- Floor of a solvent chamber and the wall that its exhaust fan is fixed to.
- Datum, mm: chamber's centre x 0, cabinet front y 0, bench z 0.
- Side walls: inner faces x ±99. Front wall: back face y 36.8, its mouth starting at z 34. Above the rear part lies a ledge, underside z 125, ending at y 351.2.
- Supports below, tops at z 29, threaded M4 at (±52, 53) and (±52, 203), and M3 at (-15, 159) and (11, 295).
- Drawer slides stand on the four M4 points; a cable chain and a lead clip on the M3 ones.
- The loaded drawer weighs about 5 kg. Its centre moves from y 121 to y -79.
- Airflow switch and fan: frame 80 square, bore 76, M4 screws on a 71.5 square, centre z 80, seated at y 351.2. About 1000 L/min.
- Solvent drips must stay in.
- Annual quantity 200.

With the drawer out, its 50 N hangs 132 mm in front of the first slide screws, and the rear pair, 150 mm behind them, holds down 50 x 132 / 150 = 44 N. A thin floor shouldn't carry that in bending. Its holes therefore lie straight over the supports, and the screws clamp slide, floor and support together.

The sheet is 1.2 mm 304 stainless, because solvent lies on it. It is laser cut, folded once, welded tight to the other walls and polished.

The rear is folded up to z 125 to make the fan's wall. The lowest rear corner is then a bend and not a seam, and the top edge meets the ledge.

The 76 mm hole matches the fan's bore, so 1000 L/min passes at 0.0167 / 0.00454 = 3.7 m/s. Its lower edge is at z 42, 8 mm above the mouth's sill, so a pool on the floor can't reach the fan. Four 5.4 mm holes take pressed-in M4 nuts. Screws through the floor are bedded in sealant.

The model, in build123d:

```python
"""Liner floor."""

from build123d import *

CUT, KEEP = Mode.SUBTRACT, Mode.INTERSECT
UP, DOWN, FORE, AFT, PORT, STAR = (0, 0, 1), (0, 0, -1), (0, -1, 0), (0, 1, 0), (-1, 0, 0), (1, 0, 0)
T, BASE_T = 1.2, 2  # sheet; the inside radius of a bend is one thickness
LEFT = -143
SPLIT = 189
RIGHT = 397
SILL, LINTEL, TOP, REAR = 15, 385, 570, 399
DECK, LIP = SILL + BASE_T, 20
CONSOLE_X = (SPLIT + RIGHT) / 2
DOOR_T = 17
DOOR_GAP = 14
DOOR_PLAY = 2
FRAME_Y, DOOR_Z = DOOR_T + DOOR_GAP, (SILL + LINTEL - DOOR_PLAY) / 2
SEAL_FIT = 3.4
GASKET = (210, 344, 36)
HINGE_X = LEFT
HINGE_Y = DOOR_T + DOOR_GAP / 2
HINGE_ZS = (75, 320)
LEAF_T = 2
LEAF_HOLES = [(13, -10), (13, 10)]
CATCH_X = 133
CATCH_Z = 197
CATCH_PITCH = 51
STRIKE_PITCH = 22
CATCH_BASE = 1.8
STRIKE = (34, 9, 2.5)
LINER_Y = FRAME_Y + T + SEAL_FIT
LINER_X = 99
BACK_Y = 220
FLOOR = 29
ROOF = 524
DUCT_Z = 125
DUCT_Y = 350
FAN_Z = 80
FAN_BORE = 76
FAN_PITCH = 71.5
FAN_T = 25
VANE_T = 10
FAN_HOLES = [(x, y) for x in (-FAN_PITCH / 2, FAN_PITCH / 2) for y in (-FAN_PITCH / 2, FAN_PITCH / 2)]
TRAVEL = 200
SLIDE_Y = 38
RAIL_HOLES = [(0, 15), (0, 165)]
TRAY_END = 245
CHAIN_R = 28
CHAIN_X = -15
RETURN_X = 22
SHELF_Z = FLOOR + T + 2 * CHAIN_R
BOLT_PITCH = 104
MANIFOLD = (136, 136, 16)
MANIFOLD_Z = 465
CARRIAGE_Z = MANIFOLD_Z + MANIFOLD[2]
CARRIAGE_T = 8
LIFT_PLATE = (136, 50, 10)
STROKE = 145
BUSH_L = 45
BUSH_FLANGE = 5
LIFT_Y = BACK_Y + T + LIFT_PLATE[1] / 2
RUN = STROKE + 4
BUSH_Z = CARRIAGE_Z + CARRIAGE_T + BUSH_FLANGE / 2 - BUSH_L / 2
FOOT_Z = BUSH_Z - RUN - LIFT_PLATE[2]
HOSE_CLIP_HOLES, EYELET = [(-8, 17), (8, 17)], (11, 0, 6)  # the middle of a P-clip's loop, from its screw
HATCH, HATCH_Z, HATCH_LAP = (110, 90, 5), FOOT_Z - 55, 16  # gives a hand the motor's knob when the power is off
RELAY_AT = (355, 230, DECK)
SAFETY_AT = (362, 305, DECK)
RELAY_HOLES = [(0, -24), (0, 24)]


def seat(x, y, z, way):
    """A place on a face, with z along the way that a screw's head points."""
    return Plane((x, y, z), z_dir=way).location


def behind(places, grip):
    return [p * Location((0, 0, -grip), (180, 0, 0)) for p in places]


def over(origin, points, z=0, way=UP):
    return [seat(origin[0] + x, origin[1] + y, origin[2] + z, way) for x, y in points]


CATCH_AT = Plane((CATCH_X, DOOR_T, CATCH_Z), x_dir=UP, z_dir=AFT).location
STRIKE_AT = Plane((CATCH_X, FRAME_Y, CATCH_Z), x_dir=UP, z_dir=FORE).location
HINGES = [Pos(HINGE_X, HINGE_Y, z) for z in HINGE_ZS]
SLIDES = [Pos(x, SLIDE_Y, FLOOR + T) for x in (-BOLT_PITCH / 2, BOLT_PITCH / 2)]
CHAIN_ENDS = [Pos(CHAIN_X, TRAY_END + 14, SHELF_Z), Pos(CHAIN_X, TRAY_END + 14 - TRAVEL / 2, FLOOR + T)]
P_CLIPS = [Location((x, LIFT_Y + y, CARRIAGE_Z + CARRIAGE_T), (0, 0, 180 * (x < 0))) for x, y in HOSE_CLIP_HOLES] + [Pos(RETURN_X - EYELET[0], 295, FLOOR + T)]
MAINS_AT = Location((345, REAR + T, 90), (-90, 0, 0))
EARTHS = {"Base": seat(330, 320, SILL, UP), "Divider": seat(SPLIT - T, 355, 120, STAR), "Console rib": seat(SPLIT, 17, 70, STAR),
          "Rear panel": seat(300, REAR + T, 60, FORE)}
FEET = [seat(x, y, SILL, DOWN) for x in (LEFT + 70, RIGHT - 70) for y in (60, 360)]
LEFT_SCREWS, RIGHT_SCREWS = ([seat(x, y, SILL + 13, way) for y in (70, 360)] for x, way in ((LEFT, PORT), (RIGHT, STAR)))
DIVIDER_SCREWS = [seat(SPLIT - 12, y, SILL, DOWN) for y in (70, 360)]
RIB_SCREWS = [seat(SPLIT + T, y, z, STAR) for y, z in ((17, 100), (17, 340), (280, TOP - 16))]
REAR_SEATS = {name: [seat(x, REAR + T, z, AFT) for x in xs for z in zs] for name, xs, zs in (
    ("Hood side", [LEFT + 12], (70, 300, 530)), ("Divider", [SPLIT - 12], (70, 300, 530)), ("Console side", [RIGHT - 12], (70, 300, 530)),
    ("Hood skin", [0], [TOP - 12]), ("Console skin", [CONSOLE_X], [TOP - 12]), ("Base", (-70, CONSOLE_X), [SILL + 13]))}
ROOF_SEATS = [[seat(s * (LINER_X + T), y, ROOF + 10, (s, 0, 0)) for y in (60, 195)] for s in (-1, 1)]
ROOF_SCREWS = sum(ROOF_SEATS, [])
FAN_SCREWS = [seat(x, DUCT_Y + T + VANE_T + FAN_T + BASE_T, FAN_Z + z, AFT) for x, z in FAN_HOLES]
RAIL_SCREWS = [p * Pos(x, y, T) for p in SLIDES for x, y in RAIL_HOLES]
FRAME_HINGE_SCREWS = [p * seat(x, DOOR_GAP / 2 - LEAF_T, z, FORE) for p in HINGES for x, z in LEAF_HOLES]
DOOR_HINGE_SCREWS = [p * seat(x, LEAF_T - DOOR_GAP / 2, z, AFT) for p in HINGES for x, z in LEAF_HOLES]
STRIKE_SCREWS = [STRIKE_AT * Pos(s * STRIKE_PITCH / 2, 0, STRIKE[2]) for s in (-1, 1)]
CATCH_SCREWS = [CATCH_AT * Pos(s * CATCH_PITCH / 2, 0, CATCH_BASE) for s in (-1, 1)]
MIRROR_SCREWS = [seat(s * GASKET[0] / 2, DOOR_T + T, DOOR_Z + z, AFT) for s in (-1, 1) for z in (-110, 0, 110)]
MAINS_SCREWS = [MAINS_AT * Pos(x, 0, 3) for x in (-20, 20)]
RELAY_SCREWS = over(RELAY_AT, RELAY_HOLES, 4) + over(SAFETY_AT, RELAY_HOLES, 4)
HATCH_SCREWS = [seat(s * (HATCH[0] + HATCH_LAP) / 2, REAR + 2 * T, HATCH_Z, AFT) for s in (-1, 1)]
M4_NUTS = {name: behind(places, T + (BASE_T if name == "Base" else T)) for name, places in REAR_SEATS.items()}
M4_NUTS["Base"] += behind(FEET, BASE_T) + behind(LEFT_SCREWS + RIGHT_SCREWS, T + BASE_T) + behind(RELAY_SCREWS, 4 + BASE_T)
M4_NUTS["Divider"] += behind(DIVIDER_SCREWS, BASE_T + T) + behind(RIB_SCREWS, 2 * T)
M4_NUTS["Liner roof"] = behind(ROOF_SCREWS, 2 * T)
M4_NUTS["Liner floor"] = behind(FAN_SCREWS, BASE_T + FAN_T + VANE_T + T)
M3_NUTS = {"Door frame": behind(FRAME_HINGE_SCREWS, LEAF_T + T) + behind(STRIKE_SCREWS, STRIKE[2] + T),
           "Door panel": behind(DOOR_HINGE_SCREWS, LEAF_T + T) + behind(CATCH_SCREWS, CATCH_BASE + T) + behind(MIRROR_SCREWS, 2 * T),
           "Rear panel": behind(MAINS_SCREWS, 3 + T) + behind(HATCH_SCREWS, 2 * T), "Tray end": behind(CHAIN_ENDS[:1], BASE_T)}


def holes(places, d, reach=5):
    with Locations(*places):
        Cylinder(d / 2, 2 * reach, mode=CUT)


def nut_holes(name):
    for table, d in ((M4_NUTS, 5.4), (M3_NUTS, 4.2)):
        if name in table:
            holes(table[name], d)
    if name in EARTHS:
        holes([EARTHS[name]], 4)


def slab(xs, ys, zs, mode=Mode.ADD):
    with Locations((xs[0], ys[0], zs[0])):
        Box(xs[1] - xs[0], ys[1] - ys[0], zs[1] - zs[0], align=Align.MIN, mode=mode)


def flange(start, end, inward, up, height=LIP, t=T, ears=0):
    """A square bend and its leg; start and end lie on the outside corner, and the leg runs past them by its ears."""
    run = Vector(end) - Vector(start)
    plane = Plane(start, x_dir=inward, z_dir=Vector(inward).cross(Vector(up)))
    with BuildSketch(plane) as bend:
        with Locations((2 * t, 2 * t)):
            Circle(2 * t)
            Circle(t, mode=CUT)
        Rectangle(2 * t, 2 * t, align=Align.MIN, mode=KEEP)
    extrude(bend.sketch, run.length, dir=run)
    with BuildSketch(Plane(Vector(start) - run.normalized() * ears, x_dir=inward, z_dir=plane.z_dir)) as leg:
        with Locations((0, 2 * t)):
            Rectangle(t, height - 2 * t, align=Align.MIN)
    extrude(leg.sketch, run.length + 2 * ears, dir=run)


with BuildPart() as floor:
    slab((-LINER_X, LINER_X), (LINER_Y + T, DUCT_Y - T), (FLOOR, FLOOR + T))
    flange((-LINER_X, DUCT_Y + T, FLOOR), (LINER_X, DUCT_Y + T, FLOOR), FORE, UP, DUCT_Z - FLOOR)
    holes(RAIL_SCREWS, 4.5)  # the screws through the floor are bedded in sealant
    holes([CHAIN_ENDS[1], P_CLIPS[2]], 3.2)
    nut_holes("Liner floor")
    holes([seat(0, DUCT_Y, FAN_Z, AFT)], FAN_BORE)

result = floor.part
```
